A servo's top cover closes the gear room and hangs the servo in its tray; heights are from the servo's base, x from its middle. It meets the body at 24.0 on a 38.6 x 18.6 mm outline, over lips 0.5 high and 0.4 thick that stand 0.5 inside it, and takes four 2 mm thread-forming screws at (±17.2, ±7.3) that reach 29.4. It holds a 10 x 3 mm ball bearing at x = 9.75 from 31.8 up, loaded sideways with 80 N, and two 1.5 mm pins at x = −1.05 and −10.25 that end at 33.4, with gears up to 31.6. A lug on the output gear, 2.6 wide, 6.4 in radius and 31.35 at its top, points to +x at centre and must stop at 90 degrees either way under 0.47 N m. That gear's wheel is 16.3 mm across and ends at 28.25, and its 6 mm shaft leaves through the cover's top; the wheel on the pin at x = −1.05 is 14.8 mm across, from 28.5 to 31.6. A label, 8.8 x 13.8 x 0.3 mm, lies sunk in the top at x = −8.5. Rubber grommets slide from the ends into 4.4 mm holes on a 48 x 9.7 pattern, on a face at 26.4.

Bearing and mounting tabs share this one piece, so the bearing's load goes to the tray without crossing a joint. I mould it in PA6-GF30 for stiffness and for the screws' threads. The parting line follows the seam and steps up to the top of the tabs.

The tabs are 2.4 mm thick. Their keyholes open to the ends for the grommets, and a short rib runs between them into the end wall.

The bearing sits in a 12 mm boss. Eight crush ribs, 0.09 mm tight, take up moulding scatter, and the shoulder above touches only the outer ring. Each pin enters a clear bore with four flats that grip it, so the pins also dowel the cover.

Two ribs stop the lug. They start 5.15 mm to either side of the output's axis, and gussets back them against the 81 N that the torque makes at the lug. The screw pilots are 1.7 mm.

The model, in CadQuery:

```python
"""Gear cover."""

from math import cos, radians, tan
import cadquery as cq

CASE_L, CASE_W, CORNER_R = 39.0, 19.0, 2.2  # at the lower seam; drops into the 40 x 20 standard servo tray
LOW_SEAM, HIGH_SEAM = 3.2, 24.0
DRAFT, COVER_DRAFT = 0.5, 1.5
SEAM_INSET = (HIGH_SEAM - LOW_SEAM) * tan(radians(DRAFT))
EDGE_R, ROOT_R = 0.4, 0.25
WALL = 1.0
LEAD_IN = 0.3
SCREW_X, SCREW_Y, BOSS_R = 17.2, 7.3, 2.0
SCREW_PLACES = [(sx * SCREW_X, sy * SCREW_Y) for sx in (1, -1) for sy in (1, -1)]
PILOT_D = 1.7
LIP_H, LIP_PLAY, PILOT_PLAY = 0.5, 0.1, 0.03  # dust lips at the seams; the upper ones also pilot the gear cover
LIP_X, LIP_Y = 14.8, 4.9  # the lips end short of the screw bosses
SEAT_PLAY, CRUSH, CRUSH_R = 0.1, 0.09, 0.3  # a moulded press seat is clear, and its ribs are tight, both on the diameter
PIN_CRUSH = 0.02  # all that the pins' small bosses bear; blind seats at both ends keep the pins in
OUTPUT_X = 9.75
LAST_CENTRES = 10.8
CENTRES = 9.2
MIDDLE_X = OUTPUT_X - LAST_CENTRES
END_X = MIDDLE_X - CENTRES
PIN_D = 1.5
PIN_TOP = 33.4
END_PLAY = 0.15
GEAR_GAP = 0.25
FIRST_FACE, SECOND_FACE, THIRD_FACE, OUTPUT_FACE = 0.9, 1.5, 3.1, 4.75
FIRST_Z = 20.6
SECOND_Z = FIRST_Z + FIRST_FACE + GEAR_GAP
OUTPUT_Z = SECOND_Z + SECOND_FACE + GEAR_GAP
TRAIN_TOP = OUTPUT_Z + OUTPUT_FACE + GEAR_GAP + THIRD_FACE
LUG_W = 2.6
BEARING_D = 10.0
BEARING_W = 3.0
BEARING_Z = 31.8
SHOULDER_Z, DECK_Z, BOSS_Z = 33.9, 34.5, 35.6
SLOPE_X, SLOPE_ANGLE = -2.8, 11.5
DECK_FROM, DECK_TO, DECK_W, DECK_R, DECK_BLEND = -2.3, 18.4, 16.8, 1.0, 0.15
PANEL_FROM, PANEL_TO, PANEL_W, PANEL_R, PANEL_H = -14.1, -3.3, 16.0, 0.8, 4.0
PANEL_BEVEL, PANEL_DRAFT = 33, 6
LABEL_X, LABEL_L, LABEL_W, LABEL_R, LABEL_T, LABEL_GAP = -8.5, 8.8, 13.8, 0.8, 0.3, 0.15
OUTPUT_BOSS_D, OUTPUT_BOSS_R, OUTPUT_HOLE_D = 12.0, 0.6, 6.3
TAB_SPAN, TAB_TOP, TAB_T, TAB_R, TAB_EDGE_R = 55.0, 28.8, 2.4, 1.0, 0.3
MOUNT_X, MOUNT_Y, MOUNT_D, MOUNT_SLOT = 48.0, 9.7, 4.4, 3.1  # standard servo mounting pattern, for rubber grommets
TAB_RIB_W, TAB_RIB_TIP, TAB_RIB_HIGH, TAB_RIB_LOW = 1.8, 25.1, 1.4, 0.9
STEP_LOW_X, STEP_HIGH_X = 16.9, 17.2  # the stepped mould line beside the tabs
COVER_WALL, CEILING_Z = 0.86, 33.1
PIN_BOSS_D, COVER_RIB_W = 3.4, 0.9
STOP_R, STOP_W, GUSSET_L, GUSSET_W, STOP_GAP = 5.15, 1.2, 3.7, 1.4, 0.4
PILOT_TOPS = {SCREW_X: 32.6, -SCREW_X: 30.0}
TRAY_WALL, LIP_W = 0.9, 0.4


def level(z, x=0.0, y=0.0):
    return cq.Workplane("XY", origin=(x, y, z))


def under(z):
    """The plane at height z, looking down."""
    return cq.Workplane(cq.Plane(origin=(0, 0, z), xDir=(1, 0, 0), normal=(0, 0, -1)))


def rounded(length, width, r):
    return cq.Sketch().rect(length, width).vertices().fillet(r)


def case_outline(inset=0.0):
    return rounded(CASE_L - 2 * inset, CASE_W - 2 * inset, CORNER_R - inset)


def room_outline(inset, boss_r=BOSS_R):
    """The inside of the case between its four screw bosses."""
    return (
        cq.Sketch()
        .rect(CASE_L - 2 * inset, CASE_W - 2 * inset)
        .push(SCREW_PLACES)
        .circle(boss_r, mode="s")
        .reset()
        .clean()
        .vertices(">X or <X or >Y or <Y")
        .fillet(EDGE_R)
    )


def lips(z, inset, width, height, play=0.0):
    """Four straight strips inside the walls, from boss to boss."""
    long = level(z).rarray(1, CASE_W - 2 * inset - width, 1, 2).rect(2 * (LIP_X + play), width).extrude(height)
    short = level(z).rarray(CASE_L - 2 * inset - width, 1, 2, 1).rect(width, 2 * (LIP_Y + play)).extrude(height)
    return long.union(short)


def bearing_seat():
    """Eight crush ribs take up the scatter of moulding."""
    ribs = (
        level(BEARING_Z, OUTPUT_X)
        .polarArray((BEARING_D - CRUSH) / 2 + CRUSH_R, 0, 360, 8)
        .circle(CRUSH_R)
        .extrude(BEARING_W)
    )
    return level(BEARING_Z, OUTPUT_X).circle((BEARING_D + SEAT_PLAY) / 2).extrude(BEARING_W).cut(ribs)


def pin_seat(x, z, depth):
    """A clear bore with four flats that grip the pin."""
    flats = level(z, x).rect(PIN_D - PIN_CRUSH, PIN_D - PIN_CRUSH).extrude(depth)
    return level(z, x).circle((PIN_D + SEAT_PLAY) / 2).extrude(depth).intersect(flats)


def lead_in(x, y, z, d, size=LEAD_IN):
    """The cone that chamfers the mouth of a hole that runs from z upward."""
    return cq.Solid.makeCone(d / 2 + size, d / 2 - size, 2 * size, pnt=cq.Vector(x, y, z))


def above_slope(below=0.0):
    """All that lies above the shoulder's fall toward the motor end."""
    z, fall = SHOULDER_Z - below, tan(radians(SLOPE_ANGLE))
    return (
        cq.Workplane("XZ")
        .polyline([(SLOPE_X, z), (SLOPE_X, BOSS_Z), (-CASE_L, BOSS_Z), (-CASE_L, z - (CASE_L + SLOPE_X) * fall)])
        .close()
        .extrude(CASE_W, both=True)
    )


def panel_outline(z, inset=0.0):
    """The label panel's section at height z: bevelled toward the motor end, drafted elsewhere."""
    flare = (DECK_Z - z) * tan(radians(PANEL_DRAFT)) - inset
    front = PANEL_FROM - (DECK_Z - z) * tan(radians(PANEL_BEVEL)) + inset / cos(radians(PANEL_BEVEL))
    back = PANEL_TO + flare
    return level(z, (front + back) / 2).rect(back - front, PANEL_W + 2 * flare).val()


def panel_block(bottom, inset=0.0):
    sections = [panel_outline(bottom, inset), panel_outline(DECK_Z, inset)]
    return cq.Workplane(obj=cq.Solid.makeLoft(sections, True))


def blend_foot(body, place, r):
    """Fillets the foot of what stands on the flat face whose centre is at the place."""
    face = body.faces("%PLANE").filter(lambda f: len(f.innerWires()) > 0 and place(f.Center())).val()
    return body.newObject(face.innerWires()[0].Edges()).fillet(r)


# Shell with its falling shoulder
cover = (
    level(HIGH_SEAM)
    .placeSketch(case_outline(SEAM_INSET))
    .extrude(SHOULDER_Z - HIGH_SEAM, taper=COVER_DRAFT)
    .cut(above_slope())
)
cover = (
    cover.edges()
    .filter(lambda e: e.BoundingBox().zmin > TAB_TOP and abs(e.Center().x - SLOPE_X) > 0.01)
    .fillet(EDGE_R)
)

# Deck, output boss and label panel
deck = (
    level(DECK_Z - WALL, (DECK_FROM + DECK_TO) / 2)
    .placeSketch(rounded(DECK_TO - DECK_FROM, DECK_W, DECK_R))
    .extrude(WALL, taper=COVER_DRAFT)
    .faces(">Z")
    .edges()
    .fillet(EDGE_R)
)
output_boss = (
    level(DECK_Z, OUTPUT_X)
    .circle(OUTPUT_BOSS_D / 2)
    .extrude(BOSS_Z - DECK_Z, taper=COVER_DRAFT)
    .faces(">Z")
    .edges()
    .fillet(OUTPUT_BOSS_R)
)
deck = deck.union(output_boss).edges(cq.selectors.RadiusNthSelector(-1)).fillet(ROOT_R)
cover = blend_foot(cover.union(deck), lambda c: abs(c.z - SHOULDER_Z) < 0.01, DECK_BLEND)

panel = (
    panel_block(DECK_Z - PANEL_H)
    .edges()
    .filter(lambda e: abs(e.Center().z - (DECK_Z - PANEL_H / 2)) < 0.01)
    .fillet(PANEL_R)
    .faces(">Z")
    .edges()
    .fillet(EDGE_R)
)
cover = blend_foot(cover.union(panel), lambda c: c.x < SLOPE_X, ROOT_R)
cover = cover.cut(
    level(DECK_Z - LABEL_T, LABEL_X)
    .placeSketch(rounded(LABEL_L + 2 * LABEL_GAP, LABEL_W + 2 * LABEL_GAP, LABEL_R + LABEL_GAP))
    .extrude(LABEL_T)
)

# Mounting tabs with keyholes, blended into the end walls, and those walls below them
tabs = (
    level(TAB_TOP)
    .placeSketch(case_outline(SEAM_INSET + (TAB_TOP - HIGH_SEAM) * tan(radians(COVER_DRAFT))))
    .extrude(WALL, taper=COVER_DRAFT)
    .union(level(TAB_TOP - TAB_T).box(TAB_SPAN + WALL, CASE_W + WALL, TAB_T, centered=(True, True, False)))
)
tabs = blend_foot(tabs, lambda c: abs(c.z - TAB_TOP) < 0.01, TAB_EDGE_R)
tab_floor = level(TAB_TOP - TAB_T)
plan = (
    tab_floor.rect(TAB_SPAN, CASE_W - 2 * SEAM_INSET)
    .extrude(TAB_T + WALL)
    .edges("|Z")
    .fillet(TAB_R)
    .cut(level(TAB_TOP - TAB_T).rarray(MOUNT_X, MOUNT_Y, 2, 2).circle(MOUNT_D / 2).extrude(TAB_T + WALL))
    .cut(
        level(TAB_TOP - TAB_T)
        .rarray(TAB_SPAN, MOUNT_Y, 2, 2)
        .rect(TAB_SPAN - MOUNT_X, MOUNT_SLOT)
        .extrude(TAB_T + WALL)
    )
)
plan = (
    plan.edges("|Z")
    .filter(
        lambda e: abs(e.Center().x) > MOUNT_X / 2 and abs(abs(e.Center().y) - MOUNT_Y / 2) < MOUNT_D / 2
    )
    .fillet(TAB_EDGE_R)
)
between_tabs = (
    cq.Workplane("XZ")
    .polyline(
        [
            (-STEP_LOW_X, HIGH_SEAM),
            (STEP_LOW_X, HIGH_SEAM),
            (STEP_HIGH_X, TAB_TOP),
            (STEP_HIGH_X, DECK_Z),
            (-STEP_HIGH_X, DECK_Z),
            (-STEP_HIGH_X, TAB_TOP),
        ]
    )
    .close()
    .extrude(CASE_W, both=True)
)
tabs = (
    tabs.intersect(plan)
    .union(level(HIGH_SEAM).placeSketch(case_outline(SEAM_INSET)).extrude(TAB_TOP - TAB_T - HIGH_SEAM))
    .cut(between_tabs)
)
cover = cover.union(tabs)

root = CASE_L / 2 - WALL
rib_side = (
    cq.Workplane("XZ")
    .polyline(
        [
            (-TAB_RIB_TIP - WALL, TAB_TOP),
            (TAB_RIB_TIP + WALL, TAB_TOP),
            (TAB_RIB_TIP + WALL, TAB_TOP + TAB_RIB_LOW),
            (root, TAB_TOP + TAB_RIB_HIGH),
            (-root, TAB_TOP + TAB_RIB_HIGH),
            (-TAB_RIB_TIP - WALL, TAB_TOP + TAB_RIB_LOW),
        ]
    )
    .close()
    .extrude(CASE_W, both=True)
)
ribs = (
    level(TAB_TOP)
    .slot2D(2 * TAB_RIB_TIP, TAB_RIB_W)
    .extrude(TAB_RIB_HIGH + WALL, taper=COVER_DRAFT)
    .intersect(rib_side)
)
ribs = (
    ribs.edges()
    .filter(lambda e: e.BoundingBox().zmin > TAB_TOP + TAB_EDGE_R and e.BoundingBox().xlen > 0.01)
    .fillet(TAB_EDGE_R)
)
cover = cover.union(ribs)

# Gear room and the rebate for the body's lips
room = (
    level(HIGH_SEAM)
    .placeSketch(room_outline(SEAM_INSET + COVER_WALL, BOSS_R - 0.1))
    .extrude(CEILING_Z - HIGH_SEAM, taper=1)
    .cut(above_slope(WALL).cut(panel_block(TAB_TOP, WALL)))
)
rebate = SEAM_INSET + TRAY_WALL - LIP_W - PILOT_PLAY
cover = cover.cut(room).cut(lips(HIGH_SEAM, rebate, LIP_W + LIP_PLAY, LIP_H + END_PLAY, LIP_PLAY))

# Bearing housing, pin bosses, the rib that ties them and the two stop ribs with their gussets
boss_z = TRAIN_TOP + END_PLAY
housing = level(BEARING_Z, OUTPUT_X).circle(OUTPUT_BOSS_D / 2).extrude(CEILING_Z - BEARING_Z)
tie = (
    level(BEARING_Z, (END_X + OUTPUT_X) / 2)
    .rect(OUTPUT_X - END_X, COVER_RIB_W)
    .extrude(CEILING_Z - BEARING_Z)
)
pin_bosses = (
    level(boss_z)
    .pushPoints([(MIDDLE_X, 0), (END_X, 0)])
    .circle(PIN_BOSS_D / 2)
    .extrude(CEILING_Z - boss_z)
)
cover = cover.union(housing.union(tie)).union(pin_bosses)

stop_x = OUTPUT_X - LUG_W / 2
stop_end = CASE_W / 2 - WALL + 0.2
stop = (
    under(CEILING_Z)
    .polyline(
        [
            (stop_x, STOP_R),
            (stop_x, stop_end),
            (stop_x - STOP_W, stop_end),
            (stop_x - STOP_W, STOP_R + GUSSET_W),
            (stop_x - GUSSET_L, STOP_R + GUSSET_W),
            (stop_x - GUSSET_L, STOP_R),
        ]
    )
    .close()
    .extrude(CEILING_Z - (OUTPUT_Z + OUTPUT_FACE + STOP_GAP), taper=DRAFT)
)
cover = cover.union(stop).union(stop.mirror("XZ"))

# Bearing seat; its shoulder touches the outer ring only
cover = (
    cover.cut(bearing_seat())
    .cut(level(BEARING_Z, OUTPUT_X).circle(BEARING_D / 2 - 0.6).extrude(BEARING_W + 0.15))
    .cut(level(BEARING_Z, OUTPUT_X).circle(OUTPUT_HOLE_D / 2).extrude(BOSS_Z))
    .cut(cq.Workplane(obj=lead_in(OUTPUT_X, 0, BEARING_Z, BEARING_D - CRUSH, 0.18)))
)

# Pin seats without play, which also dowel the cover, and screw pilots
for x in (MIDDLE_X, END_X):
    cover = cover.cut(pin_seat(x, boss_z, PIN_TOP + END_PLAY - boss_z))
    cover = cover.cut(cq.Workplane(obj=lead_in(x, 0, boss_z, PIN_D + SEAT_PLAY, 0.2)))
for x, y in SCREW_PLACES:
    cover = cover.cut(level(HIGH_SEAM, x, y).circle(PILOT_D / 2).extrude(PILOT_TOPS[x] - HIGH_SEAM))
    cover = cover.cut(cq.Workplane(obj=lead_in(x, y, HIGH_SEAM, PILOT_D)))

result = cover
```
